- One of two folding blades on a drone's clockwise rotor, seen from above.
- Datum: the pivot's axis, parallel to the motor shaft and 30 mm from it.
- Pivot: steel post of 10 mm diameter. The plates above and below are 8.2 mm apart and also hold two 0.5 mm shims and a spring washer 0.7 mm high.
- For transport both blades lie along the arm, so one of the pair swings back and the other ahead: the blade turns at least 90 degrees either way, and opens by spinning.
- Each blade lifts 21 N in hover, and 42 N at about 5,300 rpm.
- The motor gives 1.3 N m continuously for the pair.
- The next rotor's shaft is 699 mm away, with blades of the same length.
- Dust, spray, sun and stubble strikes.
- 2,400 a year.

A twisted, tapering blade needed 2,400 times a year, and often broken, should come out of a mould finished. I use PA6 with 30 % glass for stiffness and toughness.

The tip is 262 mm from the pivot, which makes a 584 mm rotor and leaves about 115 mm to its neighbour. The pitch is 224 mm. The chord peaks at 56 mm near the root and narrows to 9 mm at the tip, where the air is fastest.

At 5,300 rpm a 40 g blade with its centre 130 mm from the shaft pulls 0.04 × 0.13 × 555² = 1.6 kN. The root is a flat disc, 26 mm across and 6.5 mm thick, to fill the space between the shims. Beside the 10.25 mm hole that leaves 102 mm², or 16 MPa on average; the hole's edge sees more.

The blade rises 13 mm toward its tip, so the outward pull offsets the lift's bending. It acts about 5.5 mm above the root's middle and gives 1,600 × 0.0055 = 8.8 N m, against 42 × 0.17 = 7.1 N m from the lift; the rest, under 2 N m, bends the blade slightly down. Its edges are 0.9 mm thick, so that the mould fills.

The part in CadQuery (millimetres):

```python
"""Blade CW."""

import math
import cadquery as cq


def cos(angle):
    return math.cos(math.radians(angle))


def tan(angle):
    return math.tan(math.radians(angle))


SIDES = (1, -1)
PROP_R, PROP_PITCH, PIVOT_R, PIVOT_D = 292, 224, 30, 10  # 23 x 8.8 inch
ROOT_D = 26
ROOT_T = 6.5
BLADE_ROWS = [(3, 21, 10.5, 5.9, 0, 0), (12, 23, 11.5, 5.8, 0, 0), (24, 28, 12.5, 5.4, 0.25, 0), (40, 43, 16, 4.9, 0.7, 0.5), (60, 56, 19, 4.5, 0.95, 1.5), (85, 55, 19, 4.2, 1, 3), (115, 49, 17, 3.8, 1, 4.5),
              (150, 42, 15, 3.3, 1, 6.5), (185, 34, 12, 2.8, 1, 8.5), (220, 26, 8, 2.3, 1, 10.5), (245, 18, 4, 1.9, 1, 12), (PROP_R - PIVOT_R, 9, -1, 1.5, 1, 13)]
BLADE_EDGE = 0.9  # blunt edges fill in the mould


def aerofoil(row, hand):
    """Upper and lower points of one cambered section, from the leading edge back."""
    x, chord, lead, thick, share, rise = row
    angle = share * math.degrees(math.atan(PROP_PITCH / (2 * math.pi * (x + PIVOT_R))))
    skins = []
    for side in SIDES:
        points = []
        for u in (0, 0.04, 0.12, 0.3, 0.5, 0.7, 0.88, 1):
            wing, root = 2.6 * math.sqrt(u) * (1 - u), (4 * u * (1 - u)) ** 0.3
            half = BLADE_EDGE / 2 + (thick - BLADE_EDGE) / 2 * (share * wing + (1 - share) * root)
            y = (lead - u * chord) * cos(angle)
            points.append(cq.Vector(x, hand * y, rise + y * tan(angle) + share * 0.14 * chord * u * (1 - u) + side * half))
        skins.append(points)
    return skins


def blade(hand):
    wires = []
    for row in BLADE_ROWS:
        upper, lower = aerofoil(row, hand)
        skins = [cq.Edge.makeSpline(points, parameters=list(range(8))) for points in (upper, lower[::-1])]
        wires.append(cq.Wire.assembleEdges([skins[0], cq.Edge.makeLine(upper[-1], lower[-1]), skins[1], cq.Edge.makeLine(lower[0], upper[0])]))
    root = (
        cq.Workplane("XZ")
        .polyline([(0, -ROOT_T / 2), (ROOT_D / 2 - 0.1, -ROOT_T / 2), (ROOT_D / 2, 0), (ROOT_D / 2 - 0.1, ROOT_T / 2), (0, ROOT_T / 2)])
        .close()
        .revolve(360, (0, 0), (0, 1))
    )
    land = cq.Workplane("XY").box(1, 2.4, 2.4).translate((0.5 - ROOT_D / 2, 0, 0))  # the gate's land
    pivot = cq.Workplane("XY").circle((PIVOT_D + 0.25) / 2).extrude(ROOT_D, both=True)
    return root.union(cq.Workplane(obj=cq.Solid.makeLoft(wires))).union(land).cut(pivot)


result = blade(-1)
```
